A sliding footplate hangs on two 25 mm square tubes with 2 mm walls, and this part finishes the rear end of each. The tube runs in a channel that is 31 mm high inside and whose back lies 3.5 mm from the tube's outer face. The tube's opposite wall has a 3.3 mm rivet hole at mid-height, 12 mm from the rear end. The part must guide the tube's end there and stop the travel both ways. Going out, it meets the end of a liner whose opening is 26 mm high. Going in, it meets a nut that stands 6 mm out from the channel's back. Allow for a 300 N tug against either stop, with grit and water about. 4,000 a year are needed, fitted after the tube has passed through the liner.

Sliding in wet grit without grease points to acetal, moulded in one piece.

A 4 mm flange does the guiding and stopping. It is 30 mm high, which leaves 1 mm of play in the channel, and it reaches 2.5 mm past the tube's outer face, 1 mm short of the channel's back. Being taller than the liner's 26 mm opening, it cannot follow the tube out. The same flange overlaps the nut by about 5 mm.

A 20.5 mm square plug, 24 mm long, enters the tube's 21 mm bore. It is hollow, with walls of about 3 mm, so that it cools evenly.

The outward stop tries to pull the plug from the tube, so one 3.2 mm blind rivet holds it. On the 3 mm wall, 300 N bears at about 30 MPa. The rivet's hole is drilled after moulding, which saves a slide in the tool.

The part in OpenSCAD (millimetres):

```openscad
// Shoe.

$fn = 96;

BORE_DRAFT = 0.6;
WALL = 2;
SMALL_RIVET = 3.2;
RIVET_PLAY = 0.1;
BAR = 25;
LINER_T = 2.5;
PLAY = 0.5;
SHOE_T = 4;
SHOE_PLUG = 24;
SHOE_RIVET_X = 12;
// mouth, diameter, depth; each runs along +x
SHOE_HOLES = [[[WALL - BAR / 2, 0, SHOE_RIVET_X], SMALL_RIVET + RIVET_PLAY, 3 * WALL]];

eps = 0.01;

// Rounded block that narrows upwards from its nominal size at z = 0;
// lead continues the drafted walls below z = 0.
module drafted_rect(width, height, radius, length, lead = 0) {
    slope = tan(BORE_DRAFT);
    hull()
        for (x = [-1, 1], y = [-1, 1])
            translate([x * (width / 2 - radius), y * (height / 2 - radius), -lead])
                cylinder(
                    h = length + lead,
                    r1 = radius + lead * slope,
                    r2 = radius - length * slope
                );
}

// Plugs the rear end of a side bar, runs in the guide and meets the stops.
module shoe_moulding() {
    plug = BAR - 2 * WALL - PLAY;
    difference() {
        union() {
            // flange
            translate([LINER_T / 2, 0, 0])
                mirror([0, 0, 1])
                    drafted_rect(BAR + LINER_T, BAR + 2 * LINER_T, 2, SHOE_T);
            // body
            drafted_rect(plug, plug, 2, SHOE_PLUG);
        }
        // pocket
        translate([0, 0, SHOE_PLUG])
            mirror([0, 0, 1])
                drafted_rect(plug - 6, plug - 6, 1, SHOE_PLUG + 1, lead = eps);
    }
}

difference() {
    shoe_moulding();
    for (hole = SHOE_HOLES)
        translate(hole[0])
            rotate([0, 90, 0])
                translate([0, 0, -1])
                    cylinder(h = hole[2] + 1, d = hole[1]);
}
```
